- Passes charging current through the rear wall of a robot's plastic shell: 29.4 V, 5 A.
- Datum: the wall's outer face.
- Wall: 3.5 mm plastic, with a 5.2 mm hole. The next contact is 50 mm away.
- Outside: a sprung pin in the dock presses on it, up to 7 mm off centre, several times a day. It should stand proud of the wall by no more than 5 mm.
- Inside, in this order: a 1 mm washer, a thin M5 nut of 2.5 mm, a ring terminal of 0.8 mm, and an M5 lock nut of 6.2 mm.
- It must not turn while the nuts are tightened, and the hole is round.
- Indoors, wiped with cleaning agents. 400 a year.

The dock's pin may land 7 mm off centre, so the contact needs a flat face of at least that radius. I use hexagon bar, 20 across flats: chamfered, it keeps a flat 18 across, and a socket can hold the hexagon while the nuts go on. The head is 3 high, and at least 26 mm stay free between neighbours.

The shank is an M5 thread, 16 long. Wall, washer, nuts and terminal add up to 14, so the lock nut is fully engaged. Under the head the first 2 mm are relieved to 3.9, where the thread runs out inside the wall. Even there, 5 A on 12 mm² is only 0.4 A/mm².

Brass C360 turns cleanly and conducts well. Nickel plating keeps the face bright under wiping and the pin's rubbing.

CAD program (FreeCAD, mm):

```python
"""Charging contact. An M5 stud with a flat hexagon head, which a socket holds while the nuts go on."""

import math
import FreeCAD as App
import Part
from FreeCAD import Vector


CONTACT_AF, CONTACT_H, CONTACT_L, CONTACT_NECK, CONTACT_CORE = 20, 3, 16, 2, 3.9

flat, corner = CONTACT_AF / 2 - 1, CONTACT_AF / 2 + 2

# Hexagon head, with its corners chamfered underneath by a cone that widens from flat to corner in 1 mm
radius = CONTACT_AF / 2 / math.cos(math.radians(30))
points = [Vector(radius * math.cos(math.radians(60 * i)), radius * math.sin(math.radians(60 * i)), -CONTACT_H)
          for i in range(6)]
hexagon = Part.Face(Part.makePolygon(points + points[:1]))
head = hexagon.extrude(Vector(0, 0, CONTACT_H))
head = head.common(Part.makeCone(flat, flat + (corner - flat) * CONTACT_H, CONTACT_H, Vector(0, 0, -CONTACT_H)))

# Stud: neck, thread and pointed end
neck = Part.makeCylinder(CONTACT_CORE / 2, CONTACT_NECK)
thread = Part.makeCylinder(2.5, CONTACT_L - 0.6 - CONTACT_NECK, Vector(0, 0, CONTACT_NECK))
tip = Part.makeCone(2.5, 1.9, 0.6, Vector(0, 0, CONTACT_L - 0.6))

contact = head.multiFuse([neck, thread, tip]).removeSplitter()

result = contact
Part.show(result)
```
